Design the driven end piece for the column beside the fixed middle one in a gripper grid, 20 a year. It bolts to two carriages 20 mm wide, centred 25 mm above and below the cam follower's axis, each with two M3 threads 15 mm apart in height, and holds two 12 mm shafts tapped M6, at 44 mm above that axis and 7 mm below, the upper one ending 9 mm in front of the carriages' face. The follower has a 4 mm shank with an M4 thread, seats 15 mm behind that face through a slot 12 mm high, and can meet 650 N along the rail, 18.5 mm behind the face; the next column comes as close as 23 mm.

The piece is a plate of 6061, milled from bar in two set-ups, 14 mm thick and 22.5 mm wide, so 0.5 mm remains beside its neighbour at the closest pitch. Below the upper carriage it narrows to a 16 mm leg, which saves weight and still covers the M3 screws.

The boss takes the leg's width and is 10 mm high. The jam bends it with 650 × 18.5 / (10 × 16² / 6) = 28 N/mm², well within the alloy's strength. A reamed bore locates the follower's shank, so the thread behind it only clamps.

Both shafts enter seats 5 mm deep. The upper is pulled against its floor by an M6 screw from the back, and the lower turns onto a stud in an M6 thread. A ledge on the lower carriage sets the slider square.

It also has a third shaft seat at 59 mm, an M3 thread at 25 mm and a 6 × 8 mm tab at the top of its back.

The model, in CadQuery:

```python
"""Tab slider."""

import math
import cadquery as cq

SEAT_BORE = 12.01
SHAFT_SCREW = 6
COLUMN_LEVELS, ROW_LEVELS = (44, -7), (59, 7)  # upper and lower shaft, above the cam axes
LEAD_IN = 0.5
PITCH = {3: 0.5, 4: 0.7, 5: 0.8, 6: 1, 12: 1, 15: 1}
TAP_DRILL = {3: 2.5, 4: 3.3, 5: 4.2, 6: 5, 12: 11}
CLEAR = {3: 3.4, 4: 4.5, 5: 5.5, 6: 6.6}
COUNTERBORE = {3: 6.2, 4: 8, 5: 10, 6: 11}
DRILL_POINT = 140
TAP_ROOM = 3
RAIL_LEVELS = (25, -25)
CARRIAGE_W = 20
CARRIAGE_HOLES = (-7.5, 7.5)
SLIDER_SCREWS = [level + hole for level in RAIL_LEVELS for hole in CARRIAGE_HOLES]
SLIDER_W, SLIDER_T, SLIDER_TOP, SLIDER_FOOT = 22.5, 14, 72, -37
LEG_W, LEG_TOP, LEG_RUN, LEG_R = 16, 16, 3, 6.5
SHAFT_SCREW_SINK, CARRIAGE_SCREW_GRIP = 6, 5.3
SEAT_DEPTH = 5
BOSS_H, BOSS_L = 10, 15  # the follower's whole roller stands in the groove
FOLLOWER_BORE_DEPTH, FOLLOWER_THREAD_DEPTH = 4.1, 9.5  # 4 H7 for the plain shank of a CFS4, then M4
LEDGE_Z, LEDGE_L = RAIL_LEVELS[1] + CARRIAGE_W / 2, 2  # rests on the lower carriage's ground side, which squares the slider
TAB_L, TAB_H = 6, 8
FLAG_SCREW_Z, FLAG_THREAD_DEPTH = 25, 8


def tap_blind(point, normal, size, depth, room=TAP_ROOM):
    """A blind thread, drilled some pitches deeper and ending in the drill's point."""
    drill = TAP_DRILL[size]
    drilled = depth + room * PITCH[size]
    tip = drilled + drill / 2 / math.tan(math.radians(DRILL_POINT / 2))
    # the profile's Y points out of the metal
    plane = cq.Plane(origin=point, xDir=(normal[1], 0, 0), normal=(0, 0, 1))
    return (
        cq.Workplane(plane)
        .polyline([
            (0, 0),
            (size / 2, 0),
            (size / 2, -depth),
            (drill / 2, -depth),
            (drill / 2, -drilled),
            (0, -tip),
        ])
        .close()
        .revolve(360, (0, 0, 0), (0, 1, 0))
    )


REAR = (0, 1, 0)
FRONT = (0, -1, 0)


def rear_plane(y):
    """A workplane facing the rear, with (Z, X) as its coordinates."""
    return cq.Workplane("ZX", origin=(0, y, 0))


levels = COLUMN_LEVELS

# Its face, as (Z, X)
half = SLIDER_W / 2
side = [
    (SLIDER_TOP, half),
    (LEG_TOP, half),
    (LEG_TOP - LEG_RUN, LEG_W / 2),
    (SLIDER_FOOT, LEG_W / 2),
]
waist_z = LEG_TOP - LEG_RUN
outline = (
    cq.Workplane("ZX")
    .polyline(side + [(z, -x) for z, x in reversed(side)])
    .close()
    .extrude(2 * SLIDER_T, both=True)
    .edges(cq.selectors.BoxSelector((-LEG_W / 2 - 1, -1, waist_z - 1), (LEG_W / 2 + 1, 1, waist_z + 1)))
    .fillet(LEG_R)
)

# Its side, as (Y, Z), with the ledge, the boss and the tab
body = (
    cq.Workplane("YZ")
    .polyline([
        (-SLIDER_T, SLIDER_FOOT),
        (0, SLIDER_FOOT),
        (0, LEDGE_Z),
        (LEDGE_L - LEAD_IN, LEDGE_Z),
        (LEDGE_L, LEDGE_Z + LEAD_IN),
        (LEDGE_L, -BOSS_H / 2),
        (BOSS_L, -BOSS_H / 2),
        (BOSS_L, BOSS_H / 2),
        (0, BOSS_H / 2),
        (0, SLIDER_TOP - TAB_H),
        (TAB_L, SLIDER_TOP - TAB_H),
        (TAB_L, SLIDER_TOP),
        (-SLIDER_T, SLIDER_TOP),
    ])
    .close()
    .extrude(SLIDER_W, both=True)
    .intersect(outline)
)

front = cq.Workplane("XZ", origin=(0, -SLIDER_T, 0))
seats = [(0, z) for z in levels]
seats.append((0, ROW_LEVELS[0]))  # a spare seat at the rows' level
body = (
    body.copyWorkplane(front)
    .pushPoints(seats)
    .hole(SEAT_BORE, SEAT_DEPTH)
    .faces("<Y")
    .edges(cq.selectors.RadiusNthSelector(0))  # the seats' mouths, smaller than the leg's fillets
    .chamfer(LEAD_IN)
)
body = body.cut(tap_blind((0, -SLIDER_T, FLAG_SCREW_Z), FRONT, 3, FLAG_THREAD_DEPTH))
body = (
    body.copyWorkplane(front)
    .pushPoints([(0, z) for z in SLIDER_SCREWS])
    .cboreHole(CLEAR[3], COUNTERBORE[3], SLIDER_T - CARRIAGE_SCREW_GRIP)
)

body = (
    body.copyWorkplane(rear_plane(0))
    .pushPoints([(levels[0], 0)])
    .cboreHole(CLEAR[SHAFT_SCREW], COUNTERBORE[SHAFT_SCREW], SHAFT_SCREW_SINK)
)
body = (
    body.copyWorkplane(rear_plane(BOSS_L))
    .pushPoints([(levels[1], 0)])
    .hole(CLEAR[SHAFT_SCREW], BOSS_L)  # room for the tap, along the boss
)
body = (
    body.copyWorkplane(rear_plane(0))
    .pushPoints([(levels[1], 0)])
    .hole(SHAFT_SCREW, SLIDER_T)
)
body = (
    body.copyWorkplane(rear_plane(BOSS_L))
    .pushPoints([(0, 0)])
    .cskHole(4, 4 + 2 * LEAD_IN, 90, FOLLOWER_BORE_DEPTH)  # reamed
)
body = body.cut(
    tap_blind((0, BOSS_L - FOLLOWER_BORE_DEPTH, 0), REAR, 4, FOLLOWER_THREAD_DEPTH - FOLLOWER_BORE_DEPTH)
)

result = body
```
